One side of a pipe robot's swinging head frame has to take its torque from a slipping clutch. Measured from the cheek's inner face on the swing axis, the clutch's bronze cup is 8.4 mm square with 2.6 mm corners and runs from 4.3 mm inside to 0.8 mm outside. Its disc springs and adjusting screw, 8 mm across, end 2.9 mm outside, and the screw must stay within reach. The clutch's collar, 7.2 mm across, comes up to 4.5 mm below the inner face, and a bearing's flange, 15 mm across, past which the cheek turns, up to 5.2 mm below it. The frame's cross-piece is 4 mm thick and starts 20 mm ahead of the axis, with two M2 threads at 22 mm, 8 mm apart. The outside passes close to a fixed yoke, so nothing may stand proud there. The clutch slips at 0.45 N m. The workshop makes three a year.

A keyed shaft would need length that the joint lacks, so the cheek grips the clutch cup itself by its square. Between its corners each flat is 3.2 mm wide, and the pressure rises from its middle to one end. So 0.45 N m puts about 105 N on each of the four flats, 1.07 mm off their middles. Over 5 mm of height that is 26 N/mm² at most, about a tenth of the yield strength of 6061-T6.

The plate is 3 mm thick, which just hides the springs and screw, whose stack ends at 2.9 mm. An 8.3 mm bore goes through, so the screw can be reached from outside. On the inner side a square hub, 4.5 mm high with 0.8 mm walls, extends the socket over the full height of the cup.

The strip is 15 mm wide, round about the axis, and runs 25 mm forward over the cross-piece. Two countersunk M2 holes keep the outside flush. Hub and plate are milled as one piece with the hub up; the countersinks are cut from the other side.

The model, in build123d:

```python
"""Drive cheek. Its hub takes the swing's clutch, whose screw is reached from outside."""

from collections import namedtuple
from build123d import *

EDGE = 0.3  # chamfer on turned ends, and lead-in of bores
PLATE = 3
M2_CLEAR = 2.2
Ball = namedtuple("Ball", "name bore d w flange_d flange inner static")
PIVOT_BALL = Ball("F686ZZ", 6, 13, 5, 15, 1.1, 8.2, 440)
PIVOT_FOOT = 2.2
PIVOT_COLLAR_T = 0.7
PIVOT_HUB = PIVOT_FOOT + PIVOT_BALL.w + PIVOT_COLLAR_T  # where the cone and the driven hub begin
CONE_L = 4.2
CONE_WEAR = 0.2
CUP_FLOOR = PIVOT_HUB + CONE_L + CONE_WEAR
CUP_W = 8.4
CUP_CORNER = 2.6
CUP_END = CUP_FLOOR + 0.9
CLUTCH_ROOM_D, CLUTCH_ROOM_END = 8.3, 15.5
CHEEK_W = 15
SWING_MOTOR_AT = 1.6
FRAME_GAP = 28
BRIDGE_X = 20
BRIDGE_T = 4
BRIDGE_SCREWS = 8
SWING_HUB_WALL, SWING_HUB_L = 0.8, FRAME_GAP / 2 - SWING_MOTOR_AT - PIVOT_HUB
CHEEK_REACH = BRIDGE_X + BRIDGE_T + 1
CHEEK_SCREWS = [(BRIDGE_X + BRIDGE_T / 2, side * BRIDGE_SCREWS / 2) for side in (1, -1)]
SINK_D = 4.5
UP = (Align.CENTER, Align.CENTER, Align.MIN)


def round_ended(width, reach):
    """A strip that is round about the origin and runs to x = reach."""
    with BuildSketch() as strip:
        Circle(width / 2)
        with Locations((reach / 2, 0)):
            Rectangle(abs(reach), width)
    return strip.sketch


def cup_outline(wall=0.0):
    """The square of a clutch's cup, or what stands a wall's thickness outside it."""
    with BuildSketch() as square:
        RectangleRounded(CUP_W + 2 * wall, CUP_W + 2 * wall, CUP_CORNER + wall)
    return square.sketch


def clutch_room(face):
    """In a driven hub: the socket for the cup, with its lead-in, and the bore for the springs. face: the plane of the motor's face."""
    with BuildPart() as room:
        extrude(face.offset(PIVOT_HUB) * cup_outline(), CUP_END - PIVOT_HUB)
        loft([face.offset(PIVOT_HUB) * cup_outline(EDGE), face.offset(PIVOT_HUB + EDGE) * cup_outline()])
        with Locations(face.offset(CUP_END)):
            Cylinder(CLUTCH_ROOM_D / 2, CLUTCH_ROOM_END - CUP_END, align=UP)
    return room.part


with BuildPart() as cheek:
    extrude(round_ended(CHEEK_W, CHEEK_REACH), PLATE)
    extrude(cup_outline(SWING_HUB_WALL), -SWING_HUB_L)
    add(clutch_room(Plane.XY.offset(-SWING_HUB_L - PIVOT_HUB)), mode=Mode.SUBTRACT)
    with Locations(*[(*at, PLATE) for at in CHEEK_SCREWS]):
        CounterSinkHole(M2_CLEAR / 2, SINK_D / 2, counter_sink_angle=90)

result = cheek.part
```
